A locknut has to clamp a bearing's inner ring on a 15 mm journal, but the journal's M15 x 1 thread begins 2 mm beyond the ring and runs for 12 mm. Something must fill that gap. The inner ring is 28 mm across outside. The locknut is 8.3 mm long and 24 across, with four spanner slots that reach in to 10 mm from the centre. All of the nut must stay on the thread.

The piece turns with the screw at up to 3,000 rpm and carries the nut's preload plus 2,600 N of thrust. Its two faces must not tilt the nut. A 41 mm bore surrounds it. It is oiled when fitted, and we build 1,000 axes a year with one in each.

The length may lie between 2 mm, where the thread begins, and 14 - 8.3 = 5.7 mm, where the nut would run off its end. I take 4.

Outside it is 20 mm, so it bears on the locknut inside the spanner slots, on an unbroken face. The bore is 15.1: it slips over the thread and leaves the faces to do the locating. The thrust alone presses on its chamfered end with 2,600 / (π/4 × (20² - 15.7²)) = 22 MPa. The preload comes on top: at 10 N m and a friction of 0.1 an M15 x 1 nut presses with about 5,300 N. Together that is 7,900 / 121 = 65 MPa, little for C45 steel, which yields at about 300.

It is turned and parted off. Parting leaves a face that is not square enough for a locknut, so both faces are ground parallel. One end of the bore has a 0.3 chamfer to start it on the thread.

CAD program (FreeCAD, mm):

```python
"""Spacer."""

import FreeCAD as App
import Part
from FreeCAD import Vector

LEAD_IN = 0.5  # chamfer that bored() cuts unless told otherwise; this bore gets 0.3
SPACER_D, SPACER_BORE, SPACER_L = 20, 15.1, 4


def drilled(body, at, d, depth):
    """A hole into the face at the given point."""
    return body.cut(Part.makeCylinder(d / 2, depth, at - Vector(0, 0, depth)))


def bored(body, at, d, depth, lead=LEAD_IN):
    """A hole with a lead-in chamfer."""
    body = drilled(body, at, d, depth)
    return body.cut(Part.makeCone(d / 2, d / 2 + lead, lead, at - Vector(0, 0, lead)))


part = Part.makeCylinder(SPACER_D / 2, SPACER_L)
part = bored(part, Vector(0, 0, SPACER_L), SPACER_BORE, SPACER_L, 0.3)

result = part
Part.show(result)
```
